Each drive wheel of a robot vacuum sits overhung on a short axle that runs through its gear case. Positions are in mm along the axle from the middle of the inner bush, positive away from the wheel.

1. Inner plain bush: bore 6, from -2 to 2. Outer plain bush: bore 4, from 11.7 to 14.7.
2. The drive gear is pressed on between 2.3 and 11.4; its hexagonal bore is 4.92 across flats.
3. The wheel has the same hexagon. Its hub ends at -4 and its mid-plane is at -10.5.
4. Side thrust from the wheel goes to the inner bush's face.
5. A wall stands at 16.5.
6. Worst loads are 94 N at the wheel's mid-plane (the whole robot on one wheel, times three for shock) and 0.6 N m. Speed is 82 rpm.
7. The axle enters from the wheel's side, with the inner bush already fitted.

Yearly need: 120,000.

Turning would waste bar and milling the flats would add a step. At 120,000 a year the axle is cold-headed from steel wire and zinc plated.

- Sizes shrink from the collar toward the gear end, so the axle slides in from the wheel's side. The gear's hexagon measures 5.77 over its corners and passes the 6 mm bush.
- The journals are Ø5.94 and Ø3.94, with 0.06 of play.
- A Ø9 collar, 1.7 thick, takes the side thrust on the bush. The wheel's hub seats on its other face.
- The weakest section is the gear's hexagon beside the inner journal. The outer bush carries 94 N × 10.5 / 13.2 = 75 N, and 75 N × 10.9 mm / 13 mm³ = 63 MPa in bending. The torque adds 600 N mm / 23.5 mm³ = 26 MPa in shear. Together they make √(63² + 3 × 26²) = 77 MPa, which is low for this steel.
- The end stops at 15.5, 1 mm short of the wall.

The part in FreeCAD (millimetres):

```python
"""Axle."""

import FreeCAD as App
import Part
from FreeCAD import Vector
from math import cos, radians, sin, sqrt


def polar(radius, angle):
    return radius * cos(radians(angle)), radius * sin(radians(angle))


TRACK = 235
ARM_X = 128
CASE_DEPTH = 11.7
GEAR_Z = 2.3
GEAR_H = 9.1
BUSH, OUTER_BUSH, AXLE_HEX, AXLE_COLLAR_D, JOURNAL_PLAY = (6, 9, 4), (4, 8, 3), 5, 9, 0.06


def discs(r):
    return Part.Face(Part.Wire(Part.Circle(Vector(0, 0, 0), Vector(0, 0, 1), r).toShape()))


def hexagon(across_flats):
    corners = [Vector(*polar(across_flats / sqrt(3), 60 * k), 0) for k in range(6)]
    return Part.Face(Part.makePolygon(corners + corners[:1]))


def prism(outline, start, end):
    """The outline, drawn at start on the axis and extruded to end."""
    return outline.translated(Vector(0, 0, start)).extrude(Vector(0, 0, end - start))


WHEEL_MID = TRACK / 2 - ARM_X
AXLE_Z = (WHEEL_MID - 8, -4, -2.3, GEAR_Z, GEAR_Z + GEAR_H, CASE_DEPTH + BUSH[2] - 0.2)
OUTER_JOURNAL_D = OUTER_BUSH[0]

tip, collar, journal, gear, outer, end = AXLE_Z
axle = prism(hexagon(AXLE_HEX), tip, collar).multiFuse([
    prism(discs(AXLE_COLLAR_D / 2), collar, journal),
    prism(discs((BUSH[0] - JOURNAL_PLAY) / 2), journal, gear),
    prism(hexagon(AXLE_HEX), gear, outer),
    prism(discs((OUTER_JOURNAL_D - JOURNAL_PLAY) / 2), outer, end),
]).removeSplitter()

result = axle
Part.show(result)
```
